A robot car's face has a window for its distance sensor and lamps. This part fills it from behind and gives the front body screws their threads, as no tool reaches behind them later. In mm from the window's centre on the face's outer side: x back, y sideways, z up.

- Window: 70 x 23.6 in 1.5 sheet.
- Two transducers, 16 across, pass through at y ±20. Colour lamps behind, at y ±28.8, z 4.8, must shine through.
- Sensor board: 62 x 20, centred on the window, front face at x 6.5, 2.4 holes at y ±8.5, z 6.
- M4 screws enter from both sides at (x 6.2, z 12.5), (22, 14.2) and (6.2, -11.5), through metal tabs with inner faces at y ±37. A fourth, at (6.2, 0.5), meets only the side plate, inner face at y ±38.5.
- Room: chin at z -16; hood's outer face at z 18, rising 6.3° rearward, 1.5 thick. Both are bent from the face with an inside radius of 2.5.
- Knocks: a 0.6 kg car at 0.5 m/s.
- 10,000 a year.

The lamps must shine through, so the part is smoked polycarbonate, which also stands knocks. The front wall is 1.7 thick behind its sunk field.

The plug fits the window with 0.15 all round and stands 0.5 proud. A flange, 73.4 x 26.2, stops it from behind, so it cannot come out forwards.

Each side has a nut carrier. Three pockets, 6.92 square, hold square M4 nuts on all four flats, so the nuts don't turn while the body is closed. A full 7.00 nut is gripped with 0.04 bite a side, but standard nuts may be as narrow as 6.64, and then lie 0.14 loose a side. Such a nut can drop out until the bezel is in place; from then on the tabs, 0.65 beyond the pockets' rims, keep it in. So each nut is put in with a dab of silicone grease. The fourth screw has no tab, so its boss, 8.8 across, reaches the side plate itself and holds a heat-set insert. These two screws also fix the bezel.

The transducer holes are 16.4. Two bosses with 1.8 pilots carry the board. Ribs along the top and bottom, 1.3 thick and reaching 7 behind the face, stiffen the wall against a knock on the transducers.

The carriers' pockets face sideways, so the mould needs a slide on each side.

The part in FreeCAD (millimetres):

```python
"""Bezel. The solid's origin is the window's centre on the face's outer side, but its x runs to the car's left, y up and z forward.
The constants for the screws, hood and chin are in the car's side view: x back from the face, z up from the floor, with the window's centre at 37.5."""

import FreeCAD as App
import Part
from FreeCAD import Vector
import math

SHEET = 1.5
NOSE_R = 2.5
HALF = 40
INNER = HALF - SHEET
SILL = 20
NOSE_TOP, HOOD_FALL = 55.5, 6.3
M3 = 3
M4 = 4
M4_CLEAR = 4.2


def hood_z(x):
    return NOSE_TOP + x * math.tan(math.radians(HOOD_FALL))


FRONT_X, FRONT_PITCH, FACE_Z = 6.2, 12, 38
HOOD_SCREWS = [(FRONT_X, FACE_Z + FRONT_PITCH), (22, 51.7)]
BEZEL_SCREW, CHIN_SCREW = (FRONT_X, FACE_Z), (FRONT_X, FACE_Z - FRONT_PITCH)
WINDOW_W, WINDOW_H, WINDOW_Z = 70, 23.6, 37.5
GAP = 0.15
NUT_AF = 7
INSERT_D = {M3: 4, M4: 5}
INSERT_WALL = 1.9
BEZEL_PROUD, BEZEL_FLANGE, BEZEL_FLANGE_SIZE = 0.5, 1, (36.7, 13.1)
BEZEL_RIB, NUT_WALL = (1.3, 7), (31.8, 33.65)
POCKET_RIB, POCKET_LIP, POCKET_DEEP, POCKET_GRIP = 1.3, (3.2, 0.85, 1.3), 2.7, 0.04
BEZEL_FIELD = [(31.6, 8, 1), (15.5, 8, 1.5), (9.5, 5.6, 1.5), (-9.5, 5.6, 1.5), (-15.5, 8, 1.5), (-31.6, 8, 1),
               (-31.6, -6.1, 0.6), (-28, -6.1, 0.8), (-24.5, -9.2, 1), (-16, -9.2, 1), (-12.5, -10.5, 1), (12.5, -10.5, 1),
               (16, -9.2, 1), (24.5, -9.2, 1), (28, -6.1, 0.8), (31.6, -6.1, 0.6)]
CAN_D = 16
CAN_Y = 20
PILOT = 1.8
BOSS_D = 4.8
SONAR_X = 6.5
SONAR_HOLES = [(-8.5, 6), (8.5, 6)]


def profile(points):
    """A closed outline through (u, v) or (u, v, corner radius) points."""
    points = [(*p, 0)[:3] for p in points]
    corners = []
    for i, (u, v, r) in enumerate(points):
        corner = Vector(u, v, 0)
        if not r:
            corners.append((corner, None, corner))
            continue
        before, after = points[i - 1], points[(i + 1) % len(points)]
        a = (Vector(before[0], before[1], 0) - corner).normalize()
        b = (Vector(after[0], after[1], 0) - corner).normalize()
        half = a.getAngle(b) / 2
        reach = r / math.tan(half)
        middle = corner + (a + b).normalize() * (r / math.sin(half) - r)
        corners.append((corner + a * reach, middle, corner + b * reach))
    edges = []
    for i, (start, middle, end) in enumerate(corners):
        if middle is not None:
            edges.append(Part.Arc(start, middle, end).toShape())
        edges.append(Part.LineSegment(end, corners[(i + 1) % len(corners)][0]).toShape())
    return Part.Face(Part.Wire(edges))


def box_points(u0, u1, v0, v1, r=0):
    return [(u0, v0, r), (u1, v0, r), (u1, v1, r), (u0, v1, r)]


def slab(face, z, height):
    """A flat face, raised to z and extruded by height."""
    return face.translated(Vector(0, 0, z)).extrude(Vector(0, 0, height))


def slot(length, width, v):
    """A slot along u, centred on (0, v)."""
    r = width / 2
    c = length / 2 - r
    return Part.Face(Part.Wire([
        Part.LineSegment(Vector(-c, v - r, 0), Vector(c, v - r, 0)).toShape(),
        Part.Arc(Vector(c, v - r, 0), Vector(c + r, v, 0), Vector(c, v + r, 0)).toShape(),
        Part.LineSegment(Vector(c, v + r, 0), Vector(-c, v + r, 0)).toShape(),
        Part.Arc(Vector(-c, v + r, 0), Vector(-c - r, v, 0), Vector(-c, v - r, 0)).toShape(),
    ]))


def ruled(*sections):
    """A drafted solid through (height, outline) sections."""
    return Part.makeLoft([profile(points).OuterWire.translated(Vector(0, 0, z)) for z, points in sections], True, True)


def drafted_box(u0, u1, v0, v1, z0, z1, angle):
    """A box that narrows from z0 to z1."""
    d = abs(z1 - z0) * math.tan(math.radians(angle))
    return ruled((z0, box_points(u0, u1, v0, v1)), (z1, box_points(u0 + d, u1 - d, v0 + d, v1 - d)))


def screw_boss(root, tip, depth, across=BOSS_D, pilot=PILOT, bore_draft=0.6):
    """A drafted boss that hangs from z = root to tip, and its pilot hole for a tapping screw."""
    r = across / 2
    boss = Part.makeCone(r, r + (root - tip) * math.tan(math.radians(0.6)), root - tip, Vector(0, 0, tip))
    lead = Part.makeCone(pilot / 2 + 0.3, pilot / 2, 0.4, Vector(0, 0, tip))
    bore = Part.makeCone(pilot / 2, pilot / 2 - depth * math.tan(math.radians(bore_draft)), depth - 0.4, Vector(0, 0, tip + 0.4))
    return boss, lead.fuse(bore)


TAB_SCREWS = [*HOOD_SCREWS, CHIN_SCREW]


def on_hood(x, above=0.05, r=0):
    return x, hood_z(x) + above, r


GRILLE = [(7.4, 2.6, 0.6), (-7.4, 2.6, 0.6), (-8.8, -0.4, 0.6), (-7.4, -3.8, 0.6), (7.4, -3.8, 0.6), (8.8, -0.4, 0.6)]
GRILLE_BAR = [(9, -4.4), (6.6, -7.8), (-6.6, -7.8), (-9, -4.4), (-8, -4.4), (-6.1, -7), (6.1, -7), (8, -4.4)]
FOG_LAMP = (30.6, -8.6)
POCKET_HALF, POCKET_TURNS = NUT_AF / 2 + POCKET_RIB, [0, HOOD_FALL, 180]
CARRIER_X = (SHEET, FRONT_X + POCKET_HALF, HOOD_SCREWS[1][0] + POCKET_HALF + 0.8)
CARRIER_LOW, CARRIER_TOP, CARRIER_ARM = SILL + SHEET + 0.15, -SHEET - 0.15, -11.8  # the last two from the hood's top
CARRIER = [(CARRIER_X[0], CARRIER_LOW, NOSE_R), (CARRIER_X[1], CARRIER_LOW, 1), on_hood(CARRIER_X[1], CARRIER_ARM), on_hood(CARRIER_X[2], CARRIER_ARM),
           on_hood(CARRIER_X[2], CARRIER_TOP, 1), on_hood(CARRIER_X[0], CARRIER_TOP, NOSE_R)]


def beside_bezel():
    """All that lies outside a nut carrier's inner face."""
    return drafted_box(NUT_WALL[0], 2 * HALF, -HALF, HALF, -SHEET, -CARRIER_X[2] - 4, 0.6)


def nut_carriers():
    """The bezel's left wall: three pockets that hold the square nuts on all four flats, behind the nose's tabs, and a boss for the middle screw's insert; and the right wall, its mirror image"""
    # The side view's x, z and outward direction become the bezel's -z, y and x
    floor = App.Placement(Vector(NUT_WALL[1], -WINDOW_Z, 0), App.Rotation(Vector(0, 1, 0), 90))
    grip, boss, boss_h = NUT_AF / 2 - POCKET_GRIP, INSERT_D[M4] / 2 + INSERT_WALL, INNER - NUT_WALL[1]
    outline = profile(CARRIER)
    wall = outline.extrude(Vector(0, 0, -3)).common(beside_bezel().transformed(floor.inverse().toMatrix()))
    within = outline.extrude(Vector(0, 0, POCKET_DEEP))

    parts = []
    for (x, z), turn in zip(TAB_SCREWS, POCKET_TURNS):
        at = App.Placement(Vector(x, z, 0), App.Rotation(Vector(0, 0, 1), turn)).toMatrix()
        pocket = Part.makeBox(2 * POCKET_HALF, POCKET_HALF + 1.7, POCKET_DEEP, Vector(-POCKET_HALF, -POCKET_HALF, 0))
        pocket = pocket.cut(Part.makeBox(2 * grip, 2 * grip, POCKET_DEEP, Vector(-grip, -grip, 0)))
        parts.append(pocket.transformed(at).common(within))
        lip = Part.makeBox(*POCKET_LIP, Vector(-POCKET_LIP[0] / 2, grip, 0))
        parts.append(lip.transformed(at))
    parts.append(Part.makeCone(boss + 0.1, boss, boss_h, Vector(*BEZEL_SCREW, 0)))

    holes = [Part.makeCylinder(INSERT_D[M4] / 2, boss_h, Vector(*BEZEL_SCREW, 0))]
    holes += [Part.makeCylinder(M4_CLEAR / 2 + 0.1, 3, Vector(*at, -3)) for at in (*TAB_SCREWS, BEZEL_SCREW)]
    left = wall.multiFuse(parts).removeSplitter()
    for hole in holes:
        left = left.cut(hole)
    left = left.removeSplitter()
    # The car's middle lies NUT_WALL[1] below the floor
    right = left.mirror(Vector(0, 0, -NUT_WALL[1]), Vector(0, 0, 1))
    return [carrier.transformed(floor.toMatrix()) for carrier in (left, right)]


def make_bezel():
    """Smoked front mask with its grille; the headlamps shine through it. It fills the face's window from behind, and holds the nuts and inserts of the eight front screws."""
    back = -SHEET - BEZEL_FLANGE
    w, h = WINDOW_W / 2 - GAP, WINDOW_H / 2 - GAP

    bezel = ruled((-SHEET, box_points(-w, w, -h, h, 1)), (0, box_points(-w, w, -h, h, 1)), (BEZEL_PROUD, box_points(0.5 - w, w - 0.5, 0.5 - h, h - 0.5, 0.7)))
    flange_w, flange_h = BEZEL_FLANGE_SIZE
    bezel = bezel.fuse(slab(profile(box_points(-flange_w, flange_w, -flange_h, flange_h, 0.3)), back, BEZEL_FLANGE)).removeSplitter()
    bezel = bezel.cut(slab(profile(box_points(-31.5, 31.5, -10.3, 10.3, 1)), back, 0.7))
    bezel = bezel.cut(slab(profile(BEZEL_FIELD), -0.1, 1))

    grille = slab(profile(GRILLE), -0.1, 0.6)
    for i in (-1, 0, 1):
        grille = grille.cut(slab(slot(13.6, 1.1, -0.6 + 1.9 * i), -0.1, 0.6))
    bezel = bezel.multiFuse([grille, slab(profile(GRILLE_BAR), -0.1, 0.6)]).removeSplitter()

    for side in (-1, 1):
        x, y = side * FOG_LAMP[0], FOG_LAMP[1]
        bezel = bezel.cut(slab(profile(box_points(x - 2, x + 2, y - 1.3, y + 1.3, 0.8)), BEZEL_PROUD, -0.5))
        bezel = bezel.cut(Part.makeCylinder(CAN_D / 2 + 0.2, 10, Vector(side * CAN_Y, 0, -5)))

    # Ribs against a knock on the cans, the nut carriers, and the sensor board's bosses
    rib = drafted_box(-NUT_WALL[0] - 0.5, NUT_WALL[0] + 0.5, -BEZEL_RIB[0] / 2, BEZEL_RIB[0] / 2, back, -BEZEL_RIB[1], 0.6)
    ribs = [rib.translated(Vector(0, s * (BEZEL_FLANGE_SIZE[1] - BEZEL_RIB[0] / 2), 0)) for s in (-1, 1)]
    bezel = bezel.multiFuse(ribs).removeSplitter()
    bezel = bezel.multiFuse(nut_carriers()).removeSplitter()
    boss, hole = screw_boss(-1, -SONAR_X, SONAR_X - 1.1)
    bezel = bezel.multiFuse([boss.translated(Vector(*at, 0)) for at in SONAR_HOLES])
    for at in SONAR_HOLES:
        bezel = bezel.cut(hole.translated(Vector(*at, 0)))
    return bezel.removeSplitter()


result = make_bezel()
Part.show(result)
```
